We need the piece that holds a 12.8 kg transformer on a vertical cabinet plate.

- **Core:** its flat underside is 150 mm wide and 91 mm deep, centred on the fixing pattern. It is a welded stack of steel sheets.
- **Plate:** four M6 holes, 124 mm apart across the width and 131 mm apart along the depth. They can be 2 mm out along the 131 direction.
- **Access:** the screws are driven straight towards the plate. The coil and its terminals overhang the core front and rear, up to 52.5 mm either side of centre.
- **Load:** 5 g along each axis in transport, with the centre of mass 68 mm off the plate.
- **Earth:** the core is earthed, and the piece must be joined to it electrically.
- **Room:** 170 x 170 mm on the plate, and the core at most 10 mm off it.

Quantity is 10,000 a year, indoors.

The fixing holes lie 20 mm outside the core's front and rear faces, so the foot is a sheet with an ear at each end. I stamp it from 2 mm galvanised steel. A seat raised 4 mm takes the core, which is welded along both lower edges, and those welds also carry the earth.

Four slots, 7 x 13 mm, run along the depth and let an M6 screw shift 3.5 mm either way. Their centres are 62 mm from the middle, clear of the coil.

At 5 g the load is 628 N at 68 mm, which puts 326 N on one pair of screws. Four windows, 12 x 14 mm, cut through the bends and leave 120 mm of width at the core's edge. Bending there is 326 x 20 / 80 = 82 MPa, or 86 MPa for a sideways shock. Both are well within this steel.

The foot measures 150 x 151 mm.

The part in build123d (millimetres):

```python
"""Foot."""

from math import radians, tan
from build123d import *

CORE_W = 150
FOOT_T, FOOT_R, FOOT_L, FOOT_CORNER = 2, 2, 151, 1.5
SEAT_W, SEAT_Y, RISE, RAMP, EAR_Y = 144, 48, 4, 45, 55
RAMP_Y = SEAT_Y + RISE / tan(radians(RAMP))
FIX_X, FIX_Y, FIX_W, FIX_L = 124, 131, 7, 13  # slots for M6
VENT_X, VENT_W, VENT_L = 53, 12, 14
CORE_Z = FOOT_T + RISE


def both_sides(half):
    """A symmetric outline from its right half."""
    return half + [(-u, *rest) for u, *rest in reversed(half) if u]


def outline(corners, plane=Plane.XY):
    """A sketch through corners (u, v) or (u, v, radius)."""
    with BuildSketch(plane) as sketch:
        with BuildLine():
            Polyline([c[:2] for c in corners], close=True)
        make_face()
        for u, v, radius in (c for c in corners if len(c) == 3):
            fillet(sketch.vertices().sort_by_distance((u, v, 0))[0], radius)
    return sketch.sketch


def foot_face(level):
    """Half of the foot's underside (level 0) or top (level FOOT_T) in section, from the seat outward."""
    shift = (FOOT_T - level) * tan(radians(RAMP / 2))
    return [(SEAT_Y - shift, RISE + level, FOOT_R + level), (RAMP_Y - shift, level, FOOT_R + FOOT_T - level), (FOOT_L / 2, level)]


def foot_plan(grow=0):
    """Corners of the foot from above; in the flat, the flanges lie further out by grow."""
    ear = [(SEAT_W / 2, EAR_Y + grow, 1), (CORE_W / 2, EAR_Y + grow, 1), (CORE_W / 2, FOOT_L / 2 + grow, FOOT_CORNER)]
    return both_sides([(x, -y, r) for x, y, r in reversed(ear)] + ear)


section = foot_face(0) + foot_face(FOOT_T)[::-1]
with BuildPart() as foot:
    extrude(outline(both_sides(section), Plane.YZ), CORE_W / 2, both=True)
    extrude(outline(foot_plan()), CORE_Z, both=True, mode=Mode.INTERSECT)
    with BuildSketch():
        with GridLocations(FIX_X, FIX_Y, 2, 2):
            SlotOverall(FIX_L, FIX_W, rotation=90)
        with GridLocations(VENT_X, 2 * EAR_Y - VENT_L, 2, 2):
            RectangleRounded(VENT_W, VENT_L, 1)
    extrude(amount=CORE_Z, mode=Mode.SUBTRACT)

result = foot.part
```
